This part closes a thermal cycler's lid from below, round a heated plate, and carries the gasket that keeps draughts out. Positions are from the wells' centre and the deck's surface, lid shut.

- Heated plate: 124 x 84 x 6 mm, up to 110 °C, underside 17 mm up.
- Gasket: sponge frame, 157 x 123 mm outside, 6 mm wide; its seat is 4.4 mm up.
- Lid cover: four screw bosses facing down, 41 mm up, at ±86 mm, 53 mm ahead, and ±101 mm, 67 mm behind.
- Room: deck basin 176 x 158 mm, 23 mm deep. Above it, 189.8 mm between the cover's walls, and 215.8 mm between the shell's rims further back. The cover's side walls bow to a radius of 1,700 mm, struck from 20 mm behind centre; its front wall, 70.5 mm ahead at the middle, bows to 400 mm. Latch hooks turn outside ±95 mm, back to 12 mm behind centre. The hinge block starts 80 mm behind.
- Hinge axis: 96.5 mm behind, 45 mm up. The lid must swing clear of posts 16 mm high whose rear faces are 42 mm behind centre.
- Flame class V-0; 4,000 a year.

A plate at 110 °C sits within 2 mm of this part, hot enough to soften PC-ABS. I mould it in glass-filled PBT of class V-0; 4,000 a year pays for the tool.

**Rim.** A 2.5 mm panel closes the lid, and a rim hangs from it to the gasket's seat. The rim is a channel, open above, with 2.2 mm walls. Solid, it would be up to 17 mm thick and would sink as it cooled.

**Leaning inner wall.** The opening is 136 x 104 mm at the foot and narrows upward at 13 degrees, to close round the hot plate. The rear foot's rounded edge swings 59.4 mm from the hinge axis, and the posts' corners stand at 61.7 mm. Upright walls at the top's 94 mm would swing at nearly 63 mm and hit them. The gasket's soft inner edge swings at 62.1 mm and may brush them.

**Outline.** The panel is 189 mm wide beside the hooks, and 215 mm from 16 mm behind centre.

**Screws.** Four hollow posts reach 17 mm up to the cover's bosses. Their 6.4 mm wells sink the heads and leave 2.5 mm under them.

The model, in build123d:

```python
"""Inner lid. Closes the lid from below and carries its gasket.

The wells' centre is at x = 0, y = 10, and the deck's surface at z = 167; y runs toward the rear.
"""

import math
from build123d import *

THIN = 2.5
WAIST_Y, NOSE_R, TAIL_R = 30, 400, 2500
CLEAR = 3.4
SEAT_Z, DECK_Z, BLOCK_Y = 190, 167, 10
RIM_X = 109
TONGUE = (97.4, -63, 200, 7, 1700)
INNER_SCREWS, INNER_Z, INNER_TOP = [(-86, -43), (86, -43), (-101, 77), (101, 77)], SEAT_Z + 1, 208
TUB = (160, 126)
TUB_T = 2.2
TUB_WINDOW = (136, 104)
GASKET_GAP = 4.4


def tan(degrees):
    return math.tan(math.radians(degrees))


def drafted(face, z0, z1, angle=1, true_at=None):
    """A prism from z0 to z1 that narrows toward z1; it has the face's size at z0, or at true_at."""
    way = math.copysign(1, z1 - z0)
    prism = Solid.extrude(face.moved(Pos(0, 0, z0)), (0, 0, z1 - z0))
    sides = [f for f in prism.faces() if abs(f.normal_at().Z) < 0.1]
    return prism.draft(sides, Plane((0, 0, z0 if true_at is None else true_at), z_dir=(0, 0, way)), angle)


def pad(at, size, radius, z0, z1, angle=1, true_at=None):
    with BuildSketch() as outline:
        with Locations(at):
            RectangleRounded(*size, radius)
    return drafted(outline.face(), z0, z1, angle, true_at)


def peg(at, d, z0, z1, angle=0.6):
    """A boss or a core pin, d across at its free end z0, that widens toward z1."""
    return Solid.make_cone(d / 2, d / 2 + abs(z1 - z0) * tan(angle), abs(z1 - z0), Plane((*at[:2], z0), z_dir=(0, 0, z1 - z0)))


def rod(at, d, z0, z1):
    return Solid.make_cylinder(d / 2, z1 - z0, Plane((*at[:2], z0)))


def corners(shape, way=1):
    """The sharp inside corners of a shape, or with way -1 its sharp outside edges."""
    normals = {}
    for face in shape.faces():
        for edge in face.edges():
            normals.setdefault(edge, []).append(face.normal_at(edge @ 0.5))
    return ShapeList(edge for edge, n in normals.items() if way * n[-1].cross(n[0]).dot(edge % 0.5) > 0.7)


def rounded(solid, radius, end=0):
    """A prism with the edges of its lower end rounded, or with end -1 those of its upper end."""
    return solid.fillet(radius, solid.edges().group_by(Axis.Z)[end])


def grown(size, by):
    return size[0] + 2 * by, size[1] + 2 * by


def plan(half, nose, tail, corner, side, inset=0):
    """A barrel-shaped outline, seen from above."""
    with BuildSketch() as barrel:
        with Locations((0, nose + NOSE_R)):
            Circle(NOSE_R - inset)
            Rectangle(2 * NOSE_R, NOSE_R, align=(Align.CENTER, Align.MIN))
        for place, radius in ((Location((half - side, WAIST_Y), 90), side), (Location((side - half, WAIST_Y), 90), side), (Pos(0, tail - TAIL_R), TAIL_R)):
            with Locations(place):
                Circle(radius - inset, mode=Mode.INTERSECT)
        fillet(barrel.vertices(), max(corner - inset, 2))
    return barrel.face()


def inner_lid_tub(inset):
    """The rim that hangs round the heated plate, as a solid; with an inset, the room inside its walls."""
    floor = DECK_Z + GASKET_GAP
    with BuildPart() as tub:
        add(rounded(pad((0, BLOCK_Y), grown(TUB, -inset), 15 - inset, INNER_Z + THIN + inset, floor + inset, 2, INNER_Z), TUB_T / 2))
        add(pad((0, BLOCK_Y), grown(TUB_WINDOW, inset), 6 + inset, floor - 5, 205, 13, floor), mode=Mode.SUBTRACT)
        fillet(tub.faces().sort_by(Axis.Z)[0].inner_wires().edges(), 1.5 * TUB_T - inset)
    return tub.part


with BuildPart() as inner:
    with BuildSketch(Plane.XY.offset(INNER_Z)):
        add(plan(*TONGUE, THIN + 0.5))
        with Locations((0, 126)):
            RectangleRounded(2 * RIM_X - 3, 200, 4)
        with Locations((0, 86)):
            Rectangle(300, 200, align=(Align.CENTER, Align.MIN), mode=Mode.SUBTRACT)
        with Locations((0, BLOCK_Y)):
            RectangleRounded(*grown(TUB, -1), 14, mode=Mode.SUBTRACT)
    extrude(amount=THIN)
    add(inner_lid_tub(0))
    add([peg(at, 9.8, INNER_TOP, INNER_Z + 1, 1) for at in INNER_SCREWS])
    fillet(corners(inner.part).filter_by(Plane.XY), TUB_T / 2)
    add([inner_lid_tub(TUB_T), *(rounded(peg(at, 6.4, INNER_TOP - THIN, INNER_Z - 1, 1), 0.4, -1) for at in INNER_SCREWS), *(rod(at, CLEAR, INNER_Z, INNER_TOP) for at in INNER_SCREWS)], mode=Mode.SUBTRACT)

result = inner.part
```
